We need the floor of the frame for a 115 kg wheeled treatment console with a robot arm, 300 a year. From the arm's base axis, x forward, it joins four upright 30 mm square tubes at x = −30 and 380, y = ±151. Below it hang a castor beam (M8 at x = −98, y = ±100), an axle beam (M8 at x = 510, y = 0 and ±60) and two stabiliser guides, each with a 24 × 46 mm tenon, at (0, 90) and (34, −90), and M8 threads 34 mm either side in y.

On top sit a 7 kg transformer (one M8 at 215, 0), a filter (M4 at x = 75 and 125, y = −80 ± 15), a limiter (M4 at x = 67.5 and 117.5, y = 80 ± 15), an earth screw (M5 at 10, 36) and skirt screws (M5 at x = 120 and 280, y = ±162). A stabiliser foot pushes up with 940 N at y = ±380. Wheels fill x = 410 to 610 beyond y = ±130.

Everything meets in one plane, so this is a flat 8 mm S235 plate, laser cut and weldable to the tubes. It is 348 mm wide as far as x = 402, then narrows to 230 mm to pass between the wheels.

The tubes stand in 30.3 mm square cut-outs, flush with the underside, so the weld doesn't have to set their position. Windows 0.4 mm larger than the tenons locate the guides.

The foot's push prises a guide about its outer edge at y ≈ 135: 940 × 245 / 79 gives about 3 kN in the inner M8, which is light work for it. The 8 mm thickness also gives the M5 and M8 threads their length without nuts. The laser cuts the 9 mm clearance holes; smaller holes are drilled. A 160 × 140 mm window at x = 390 saves 1.4 kg.

CAD program (build123d, mm):

```python
"""Base plate."""

import math
from build123d import *

CUT = Mode.SUBTRACT
COVER_WALL = 4
FIELD_Y = 178
VENT_Y = 192
WHEEL_X = 510
CASTOR_X = -98
CLEAR = {3: 3.4, 4: 4.5, 5: 5.5, 6: 6.6, 8: 9}


def grid(xs, ys, z=0):
    return [Pos(x, y, z) for x in xs for y in ys]


def both(value):
    return -value, value


DOOR_FRAME_T = 8
POST, POST_WALL, POST_XS = 30, 4, (-30, 380)
POST_Y = FIELD_Y - COVER_WALL - DOOR_FRAME_T - POST / 2
BLOCK_XS = (120, 280)
BLOCK_HOLE = 26
BASE_Z = 117
PLATE_T = 8
BASE_TOP = BASE_Z + PLATE_T
BASE_XS = (-125, 402, 545)
BASE_W = 348
NOSE_W = 230
POST_SOCKET = POST + 0.3  # the posts stand in cut-outs, flush with the plate's underside
BASE_WINDOW_X, BASE_WINDOW = 390, (160, 140)
CASTOR_BOLTS, AXLE_BOLTS = grid([CASTOR_X], both(100)), grid([WHEEL_X], (-60, 0, 60))
BLOCK_SCREWS = grid(BLOCK_XS, both(VENT_Y - COVER_WALL - BLOCK_HOLE))
TRANSFORMER_AT = (215, 0)
BASE_EARTH = (10, 36)
SHELF_ZS = (418, 535)
TERMINAL_X = 12
UNITS = {
    "Arm supply": ((225, 124, 41), (TERMINAL_X, -94, SHELF_ZS[0]), (150, 50)), "Logic supply": ((215, 115, 30), (TERMINAL_X, 27, SHELF_ZS[0]), (150, 50)), "Safety relay": ((120, 60, 90), (TERMINAL_X, 116, SHELF_ZS[0]), (80, 36)),
    "RF generator": ((310, 190, 120), (TERMINAL_X, -55, SHELF_ZS[1]), (264, 140)), "Arm controller": ((245, 90, 150), (TERMINAL_X, 100, SHELF_ZS[1]), (190, 50)), "Mains filter": ((90, 52, 40), (55, -80, BASE_TOP), (50, 30)),
    "Back-up battery": ((160, 60, 80), (180, 116, SHELF_ZS[0]), (120, 36)),
    "Inrush limiter": ((75, 52, 30), (55, 80, BASE_TOP), (50, 30)),  # keeps the transformer's switch-on surge off the fuses
}


def unit_place(name):
    return Pos(*UNITS[name][1])


def unit_holes(name):
    (length, _, _), _, (along, across) = UNITS[name]
    return grid([length / 2 + x for x in both(along / 2)], both(across / 2))


def unit_screws(*names):
    return [unit_place(name) * at for name in names for at in unit_holes(name)]


def plan(places):
    return [(at.position.X, at.position.Y) for at in places]


BASE_UNITS = ("Mains filter", "Inrush limiter")
BASE_THREADS = {5: plan(BLOCK_SCREWS) + [BASE_EARTH], 8: [TRANSFORMER_AT]}
LEG_XS, LEG_REACH, LEG_SLOPE, LEG_TRAVEL = (0, 34), 380, 7.5, 240  # left and right; the feet stand LEG_REACH from the middle when they are out
LEG_FOOT_AT = 14
LEG_FOOT_Z = 29.5
LEG_GUIDE = (40, 90)
LEG_TENON = (24, 46, 6)
LEG_TENON_PLAY = 0.4
LEG_BOLT_PITCH = 68
LEGS = [Pos(x, 0) * Rot(0, 0, turn) * Pos(0, -LEG_REACH, LEG_FOOT_Z) * Rot(90 + LEG_SLOPE, 0, 0) * Pos(0, 0, -LEG_TRAVEL - LEG_FOOT_AT) for x, turn in zip(LEG_XS, (180, 0))]
PLUMB = Rot(-90 - LEG_SLOPE, 0, 0)
LEG_MIDDLE = Pos(0, 0, -LEG_GUIDE[1] / 2)
LEG_SEAT = LEG_MIDDLE * Pos(0, (BASE_Z - (LEGS[0] * LEG_MIDDLE).position.Z) / math.cos(math.radians(LEG_SLOPE))) * PLUMB
LEG_BOLTS = grid([0], both(LEG_BOLT_PITCH / 2))
LEG_SEATS, LEG_BOLT_PLACES = [leg * LEG_SEAT for leg in LEGS], [leg * LEG_SEAT * at for leg in LEGS for at in LEG_BOLTS]

with BuildPart() as plate:
    with BuildSketch() as outline:
        for end, width in zip(BASE_XS[1:], (BASE_W, NOSE_W)):
            with Locations((BASE_XS[0], 0)):
                Rectangle(end - BASE_XS[0], width, align=(Align.MIN, Align.CENTER))
        fillet(outline.vertices(), 8)
        with Locations((BASE_WINDOW_X, 0)):
            RectangleRounded(*BASE_WINDOW, 20, mode=CUT)
        with Locations(grid(POST_XS, both(POST_Y))):
            RectangleRounded(POST_SOCKET, POST_SOCKET, POST_WALL + 1, mode=CUT)
        with Locations(plan(LEG_SEATS)):
            RectangleRounded(LEG_TENON[0] + LEG_TENON_PLAY, LEG_TENON[1] + LEG_TENON_PLAY, LEG_TENON[2], mode=CUT)
        for places, d in ((plan(CASTOR_BOLTS + AXLE_BOLTS + LEG_BOLT_PLACES), CLEAR[8]), (plan(unit_screws(*BASE_UNITS)), CLEAR[4]), *((v, k) for k, v in BASE_THREADS.items())):
            with Locations(places):
                Circle(d / 2, mode=CUT)
    extrude(amount=PLATE_T)

result = plate.part
```
